This plate holds the pan servo of a desktop solar tracker above its base. From the plate's centre, with y to the rear, four pillars with M3 threads stand under it at 33.9 mm on the x and y axes. The servo hangs below, its shaft at (0, 12): its body, 12 mm wide and 22.7 mm long in y, is centred on y = 6.65 and passes up through the plate, and its ears lie against the underside with M2 screws at y = 20.55 and -7.25. Four trim pegs with tenons 8 x 2 mm stand 24 mm from the centre on the diagonals, the 8 mm across the diagonal. A dial shaft of 6 mm rises past the plate at (25.5, -29) and needs finger room. The servo puts in up to 0.18 N m about its shaft. Use is indoors; 2,000 a year are needed.

Pillars on the two axes suit a square set on its corners: 54 mm across the flats, turned by 45°. Its edge then passes 8.5 mm from the dial shaft.

The plate is flat and lightly loaded, so it is laser-cut from 2 mm plywood, with no tooling. The servo's two screws, 27.8 mm apart, take 0.18 / 0.0278 = 6.5 N each.

The servo window is 12.3 x 23 mm, 0.3 mm over the body each way. That leaves 1.3 mm of wood between the window and each 2.2 mm screw hole. The 3 mm corner radii are concentric with the 3.2 mm pillar holes, so 1.4 mm of wood runs evenly round each corner and a 5.6 mm screw head still sits wholly on the plate. The peg slots are 2.2 x 8.2 mm, 0.2 mm over their tenons for glue and sheet tolerance, with 1.9 mm of wood outside them.

The model, in CadQuery:

```python
"""Deck."""

import math
import cadquery as cq

PLY = 2
SLOT_PLAY = 0.2  # a slot is this much wider and longer than its tenon, and takes sheet of 1.8 to 2.2; wood glue fills it
SLOT = PLY + SLOT_PLAY
CORNER_R = 3
M3_HOLE = 3.2
M2_HOLE = 2.2
DECK = 54
DECK_TURN = 45
PILLAR_SPAN = 48
PEG_TENON = 8
SERVO_L, SERVO_W, SERVO_NOSE = 22.7, 12, 6
SERVO_HOLE_SPAN = 27.8
SERVO_PLAY = 0.3
SERVO_MID = SERVO_NOSE - SERVO_L / 2
SERVO_HOLES = [(0, SERVO_MID + s * SERVO_HOLE_SPAN / 2) for s in (-1, 1)]
PAN_Y = 12


def shifted(points, at):
    return [(x + at[0], y + at[1]) for x, y in points]


PILLARS = [
    (x * PILLAR_SPAN / math.sqrt(2), y * PILLAR_SPAN / math.sqrt(2))
    for x, y in ((1, 0), (0, 1), (-1, 0), (0, -1))
]

deck = (
    cq.Workplane("XY")
    .box(DECK, DECK, PLY, centered=(True, True, False))
    .edges("|Z")
    .fillet(CORNER_R)
    .rotate((0, 0, 0), (0, 0, 1), DECK_TURN)
    .faces(">Z")
    .workplane(origin=(0, 0, PLY))
    .polarArray(PILLAR_SPAN / 2, DECK_TURN, 360, 4)
    .rect(SLOT, PEG_TENON + SLOT_PLAY)
    .cutThruAll()
    .pushPoints([(0, PAN_Y + SERVO_MID)])
    .rect(SERVO_W + SERVO_PLAY, SERVO_L + SERVO_PLAY)
    .cutThruAll()
    .pushPoints(PILLARS)
    .hole(M3_HOLE)
    .pushPoints(shifted(SERVO_HOLES, (0, PAN_Y)))
    .hole(M2_HOLE)
)

result = deck
```
